Needed: ten a year of the carrier for the electronics inside a display skull. It slides in from behind and takes any pull on the supply lead. Datum: x from the middle plane, y back from the front teeth, z up from the floor bosses' tops.

- Floor bosses at x ±26, y 96 and 127. Each has a 45° cone, 8.2 mm wide and 0.9 mm high, and a 3.4 mm hole for a screw from below, whose head bears at z = −2.1.
- Boards, 1.6 mm thick with 2.7 mm holes, undersides at z = 12. Holes: (±19.5, 94.5), (±19.5, 143.5), (−43.5 and −28.5, 103.5 and 146.5), (29, 108), (43, 126).
- Lead: 4 mm across, along y at x = 0, z = 27.8, free between y = 168.6 and 193.5. Tug: 50 N rearward.
- Room at floor level: x ±50, y 87 to 155, with the front corners cut off; narrowing to ±10 at y = 187.
- Indoors, 15 to 30 °C.

Everything stands on one 3 mm plate, so it prints flat in PLA without supports. The plate is 96 mm wide under the boards and narrows to a 16 mm tail that reaches y = 186.

Ten standoffs, 5.5 mm across, rise to z = 12. Their 1.7 mm pilots suit 2.2 × 9.5 screws, which reach 7.9 mm below the boards. Four 7 mm bosses take 2.9 mm screws from below. They stop at z = 11.6, clear of the boards, and their countersinks drop over the floor cones with 0.4 mm of play.

The lead lies on a 7 mm square post at y = 181, midway along its free length. A slot of 3.5 by 2 mm passes a cable tie. The tug bends the post by 50 × 8 = 400 N·mm at the slot's lower edge: 8 MPa, plus 7 MPa in its two thin walls. A rib, 17 mm high at the post, carries the pull forward past the rear screws.

The part in CadQuery (millimetres):

```python
"""Tray. Its underside is z = 0; x and y are the skull's."""

import cadquery as cq

PRINT_PLAY = 0.4  # on each side of what lies in a printed seat
PCB = 1.6
SPACER = 2.5
TRAY_Z, TRAY_T, STANDOFF, STANDOFF_D = 38.1, 3, 9, 5.5
TRAY_OUTLINE = [(32, 89), (48, 100), (48, 151), (8, 157), (8, 186)]
FLOOR_BOSSES = [(side * 26, y) for y in (96, 127) for side in (-1, 1)]
SPIGOT_D = 8.2
TRAY_BOSS_D, TRAY_BOSS, TRAY_PILOT, BOARD_PILOT = 7, 8.6, 2.3, 1.7
TIE_Y, TIE_POST, TIE_BAND, TIE_BELOW = 181, 7, (2.5, 1), 4
TIE_RIB = [(116, 0), (116, 6), (145, 8), (TIE_Y, 17), (TIE_Y, 0)]  # y, z: takes a pull on the lead from the post to the rear screws
BOARD_Z = TRAY_Z + TRAY_T + STANDOFF
INTERFACE_AT = (0, 119)
INTERFACE_HOLES = [(x, y) for x in (-19.5, 19.5) for y in (-24.5, 24.5)]
SPLITTER_AT = (-36, 125)
SPLITTER_HOLES = [(x, y) for x in (-7.5, 7.5) for y in (-21.5, 21.5)]
SOUND_AT = (36, 125)
SOUND_HOLES = [(-7, -17), (7, 1)]
STRIP_HIGH = 8.5
USB_SOCKET = (8.9, 3.2, 7.4)
FEATHER_Z = BOARD_Z + PCB + STRIP_HIGH + SPACER
USB_Z = FEATHER_Z + PCB + USB_SOCKET[1] / 2
LEAD_D = 4


def other(point):
    """The point on the other side of the head."""
    return (-point[0], *point[1:])


def board_screw_spots():
    return [(at[0] + x, at[1] + y) for at, holes in ((INTERFACE_AT, INTERFACE_HOLES), (SPLITTER_AT, SPLITTER_HOLES), (SOUND_AT, SOUND_HOLES)) for x, y in holes]


post_top = USB_Z - LEAD_D / 2 - TRAY_Z
tray = (
    cq.Workplane("XY")
    .polyline([*TRAY_OUTLINE, *map(other, TRAY_OUTLINE[::-1])])
    .close()
    .extrude(TRAY_T)
    .edges("|Z")
    .fillet(3)
    .faces("<Z")
    .edges()
    .chamfer(0.4)
)
standoffs = cq.Workplane("XY").pushPoints(board_screw_spots()).circle(STANDOFF_D / 2).extrude(TRAY_T + STANDOFF)
bosses = cq.Workplane("XY").pushPoints(FLOOR_BOSSES).circle(TRAY_BOSS_D / 2).extrude(TRAY_T + TRAY_BOSS)
tray = tray.union(standoffs).union(bosses)
# the floor's screws come from below, the boards' from above
tray = (
    tray.copyWorkplane(cq.Workplane("YX"))
    .pushPoints([(y, x) for x, y in FLOOR_BOSSES])
    .cskHole(TRAY_PILOT, SPIGOT_D + 2 * PRINT_PLAY, 90, depth=TRAY_T + TRAY_BOSS)
    .copyWorkplane(cq.Workplane("XY", origin=(0, 0, TRAY_T + STANDOFF)))
    .pushPoints(board_screw_spots())
    .cskHole(BOARD_PILOT, BOARD_PILOT + 0.6, 90, depth=STANDOFF + 1)
)
# the post to which the USB lead is tied, and its rib
rib = cq.Workplane("YZ").polyline(TIE_RIB).close().extrude(TIE_POST / 2, both=True)
post = cq.Workplane("XY", origin=(0, TIE_Y, 0)).box(TIE_POST, TIE_POST, post_top, centered=(True, True, False))
band = cq.Workplane("XY", origin=(0, TIE_Y, post_top - TIE_BELOW - (TIE_BAND[1] + 1))).box(
    TIE_POST, TIE_BAND[0] + 1, TIE_BAND[1] + 1, centered=(True, True, False)
)
tray = tray.union(rib).union(post).cut(band)

result = tray
```
